A thin ball bearing, 65 × 85 × 10 mm, supports the hollow shaft of a robot's forearm, and its outer ring has to be kept in an aluminium carrier against about 800 N along the shaft. Taking the shaft's axis and the bearing's front face as datum, the carrier's end lies 0.15 mm below that face and has six M3 threads on a 92 mm circle. A 75 mm spool turns with the shaft from 2 mm ahead of the face, and the surrounding bore is 100 mm wide and ends 10 mm ahead of the face, at a thin plastic washer. The place is dry and enclosed; one per robot, 1,500 a year.

Only the outer ring may be touched, and the spool must turn freely inside. A bore of 79 mm does both: it overlaps the 85 mm ring by 3 mm all round and clears the spool by 2 mm. The outside is 99 mm, which leaves 0.5 mm to the housing.

A flat ring is enough, so I laser-cut it from 3.04 mm DC01 and zinc plate it. Turning would waste most of a thick bar.

Each of the six screws carries 800 / 6 = 133 N about 5 mm from the bearing contact. Until its rim lands on the carrier, nothing backs the ring under the screws, so this tips it all round, and its own section takes a moment of 800 × 5 / (2π) = 637 N mm. At a screw hole that section is 10 − 3.4 = 6.6 mm wide, which gives 637 / (6.6 × 3.04² / 6) = 63 MPa, before the screws' own tightening. DC01 yields at 140 MPa or more, so the load alone does not bend it for good.

Tightening strains it more. A moment of 637 N mm tips the ring by 637 × 44.5 / (210,000 × 10 × 3.04³ / 12) = 0.0058 rad, or 0.046 mm over the 8 mm from the bearing contact to the carrier's edge. The 0.15 mm gap therefore closes at 3.25 times the load, 2.6 kN or about 430 N per screw, which an M3 passes in normal tightening. The steel at the holes then sees about 63 × 3.25 = 205 MPa and may keep a slight bend. The carrier stops it there, and the ring still holds: before it yields at all it presses on the bearing with 800 × 140 / 63 = 1,780 N, over twice the load.

The carrier's end is 0.15 mm low, so the ring presses on the bearing first and needs no machined step. The 3.4 mm holes leave it free to settle. With M3 heads on top, the stack is about 6 mm high in a depth of 10 mm.

CAD program (OpenSCAD, mm):

```openscad
// Rear clamp.

$fn = 192;

THICK = 3.04;
REAR_CLAMP_D = 99;
REAR_CLAMP_BORE_D = 79;
REAR_CLAMP_TAPS_D = 92;
REAR_CLAMP_TAPS_COUNT = 6;
REAR_CLAMP_TAPS_START = 30;
REAR_CLAMP_HOLE_D = 3.4;

// The spots of a bolt circle.
module bolt_circle(across_d, count, start = 0) {
    for (k = [0 : count - 1])
        rotate(start + 360 * k / count)
            translate([across_d / 2, 0])
                children();
}

linear_extrude(height = THICK)
    difference() {
        circle(d = REAR_CLAMP_D);
        circle(d = REAR_CLAMP_BORE_D);
        bolt_circle(REAR_CLAMP_TAPS_D, REAR_CLAMP_TAPS_COUNT, REAR_CLAMP_TAPS_START)
            circle(d = REAR_CLAMP_HOLE_D);
    }
```
